On each side of a truck's display head sits a painted plastic pod, and its four fixing screws show on the outer face. We want a cover over them that a fitter can take off without tools. Measured from the centre of the screw group, the screws' wells are 10.5 mm wide, at 70 mm fore and aft and 55 mm up and down. Four 10 mm magnets lie at 40 mm forward and 145 mm rearward, 60 mm up and down. The pod's flat face runs from 102 mm forward to 180 mm rearward, and 107 mm up and down. The pod will get a recess 1.4 mm deep to suit the cover. Indoors; 240 a year.

The magnets ask for steel, and a flat cover asks for nothing more than a laser-cut sheet. I use S235, painted.

It measures 262 x 166 mm with 10 mm corners. Set 44 mm rearward of the screw group, it reaches from 87 mm forward to 175 mm rearward, so it covers every well and magnet and still leaves a rim of pod face all round. It has no holes, so nothing breaks the surface.

At 2 mm the sheet is stiff enough to lie flat on its four magnets, and it weighs about 0.7 kg. The recess carries that weight at its lower edge, so the magnets only have to hold the cover in. In a recess 1.4 mm deep it stands 0.6 mm proud. That is a square edge with no room for a nail under it, so in a plain recess the fitter can't count on lifting the cover off its four magnets without a tool. I therefore ask the pod's designer for a thumb notch at the middle of the recess's front edge: 20 mm wide, from 10 mm outside the cover's edge to 5 mm under it, and 1.5 mm deeper than the recess. That leaves 1.3 mm of the pod's 4.2 mm face, and a nail gets in behind the cover, whose own edge stays plain.

The model, in CadQuery:

```python
"""Pod insert. It hides the pod's screws, and lifts off its magnets.
The origin is the middle of its inner face, 44 mm rearward of the screw group's centre; X runs rearward."""

import cadquery as cq

POD_INSERT = (262, 166)
POD_INSERT_T = 2

result = (
    cq.Workplane("XY")
    .rect(*POD_INSERT)
    .extrude(POD_INSERT_T)
    .edges("|Z")
    .fillet(10)
)
```
